Second reduction of a motorised prosthetic knee: this wheel takes the chain from a 10-tooth pinion and turns the shaft it sits on. Distances are from the chain's middle plane.
- Ratio 5:1, slowing down.
- Chain: 4.7625 mm pitch, bushes 2.48 mm, 2.38 mm between the inner plates, pull up to 0.51 kN.
- Shaft: hexagon 10.94 mm across flats, from 5.4 mm on the wall's side to 1.1 mm on the other, where a 12.5 mm round shoulder begins.
- The frame's wall is 5.9 mm away and must not be touched.
- The torque reverses at every step; no play on the shaft.
- Oiled, in a closed case. Keep it light.
- Ten a year.

Five to one from 10 teeth means 50, on a pitch radius of 37.9 mm. The torque is 510 N × 0.0379 m = 19 N·m.

I turn it from 42CrMo4 bar bought hardened and tempered, so nothing distorts after the teeth are milled. The teeth are 2.2 mm wide, which leaves 0.09 mm a side between the plates. Were they square-edged up to the tips, a plate that runs in more than 0.09 mm aside would land on a tooth, and the chain could climb. So both sides of the tips have a bevel, 0.5 mm across the width and 1.3 mm down from the tip, turned before the teeth are milled; it ends just outside the pitch circle and leaves the tips 1.2 mm wide, so that a plate up to 0.59 mm aside is still led in. One face is flat and seats on the shoulder. On the other side a 17 mm hub brings the hexagon to 6.5 mm long and ends 0.5 mm short of the wall. The hexagon is broached to 11 mm and bonded, which takes out the play.

Six windows between 11 and 31.5 mm radius save weight and leave spokes 4.2 mm wide. Taken as plain cantilevers, loaded at 31.5 mm radius, they see 19,300/31.5 × 20.5/6 = 2,090 N·mm each, or 320 MPa, which this steel carries.

CAD program (CadQuery, mm):

```python
"""Knee middle sprocket."""

import math
import cadquery as cq


def polar(r, angle, about=(0, 0)):
    return (about[0] + r * math.cos(math.radians(angle)), about[1] + r * math.sin(math.radians(angle)))


def pitch_radius(pitch, teeth):
    return pitch / 2 / math.sin(math.pi / teeth)


CHAIN_15 = 25.4 * 3 / 16
BUSH_D = 2.48  # heavy series 15H
TOOTH_WIDTH = 2.2
BUSH_PLAY = 0.06
TEETH = 50
MIDDLE_X = -14.1
HUB_D = 17
HEXAGON = 11
MIDDLE_WINDOWS = (11, 31.5)
MIDDLE_SPOKE = 4.2
TIP_BEVEL = (0.5, 1.3)  # on both sides of the teeth, to lead the chain's plates in: across the width, down from the tip
LEAD_IN = 0.4
SIDE_GAP = 0.5
ROOM_X = 20


def tip_diameter(pitch, teeth):
    return round(pitch / math.tan(math.pi / teeth) + 0.6 * pitch, 1)


def tooth_form(pitch, teeth):
    """After ISO 606: the radius of the seat, half the angle that it spans, the radius of the convex flank, and the angle that this runs through."""
    flank = 0.12 * BUSH_D * (teeth + 2)
    return BUSH_D / 2 + BUSH_PLAY, 65 - 45 / teeth, flank, math.degrees(0.5 * pitch / flank)


def tooth_gaps(pitch, teeth, width):
    """The gaps of a chain wheel; the first lies on +X."""
    seat, half, flank, sweep = tooth_form(pitch, teeth)
    right, left = (
        [polar(flank, s * (t * sweep - half), polar(seat + flank, s * (180 - half))) for t in (0, 0.5, 1)]
        for s in (-1, 1)
    )
    gap = (
        cq.Workplane("XY")
        .moveTo(*left[0])
        .threePointArc((-seat, 0), right[0])
        .threePointArc(right[1], right[2])
        .lineTo(pitch / 2, 0)
        .lineTo(*left[2])
        .threePointArc(left[1], left[0])
        .close()
        .extrude(width)
        .val()
    )
    return (
        cq.Workplane("XY")
        .polarArray(pitch_radius(pitch, teeth), 0, 360, teeth)
        .eachpoint(lambda loc: gap.moved(loc))
    )


KNEE_HUB = (SIDE_GAP - ROOM_X, MIDDLE_X + TOOTH_WIDTH / 2)


def window(radii, spoke, width, r=3.5):
    """An opening between two spokes, with round corners."""
    inner, outer = radii[0] + r, radii[1]
    root_angle = 30 - math.degrees(math.asin((spoke / 2 + r) / inner))
    root_x = polar(inner, root_angle)[0] - r
    root_y = root_x * math.tan(math.radians(30)) - spoke / 2 / math.cos(math.radians(30))
    end_x, end_y = polar(outer, 30 - math.degrees(math.asin(spoke / 2 / outer)))
    return (
        cq.Workplane("XY")
        .moveTo(root_x, -root_y)
        .lineTo(end_x, -end_y)
        .threePointArc((outer, 0), (end_x, end_y))
        .lineTo(root_x, root_y)
        .close()
        .extrude(width)
        .edges("|Z")
        .fillet(r)
    )


hub_length = round(KNEE_HUB[1] - KNEE_HUB[0], 2)
tip = tip_diameter(CHAIN_15, TEETH)
across, down = TIP_BEVEL

# The flat face is z = 0.
wheel = (
    cq.Workplane("XZ")
    .polyline([
        (0, 0),
        (tip / 2 - down, 0),
        (tip / 2, across),
        (tip / 2, TOOTH_WIDTH - across),
        (tip / 2 - down, TOOTH_WIDTH),
        (HUB_D / 2, TOOTH_WIDTH),
        (HUB_D / 2, hub_length - LEAD_IN),
        (HUB_D / 2 - LEAD_IN, hub_length),
        (0, hub_length),
    ])
    .close()
    .revolve(360, (0, 0, 0), (0, 1, 0))
)
wheel = wheel.cut(tooth_gaps(CHAIN_15, TEETH, TOOTH_WIDTH))
wheel = wheel.cut(cq.Workplane("XY").polygon(6, 2 * HEXAGON / math.sqrt(3)).extrude(hub_length))

opening = window(MIDDLE_WINDOWS, MIDDLE_SPOKE, TOOTH_WIDTH)
for a in range(0, 360, 60):
    wheel = wheel.cut(opening.rotate((0, 0, 0), (0, 0, 1), a + 30))

result = wheel
```
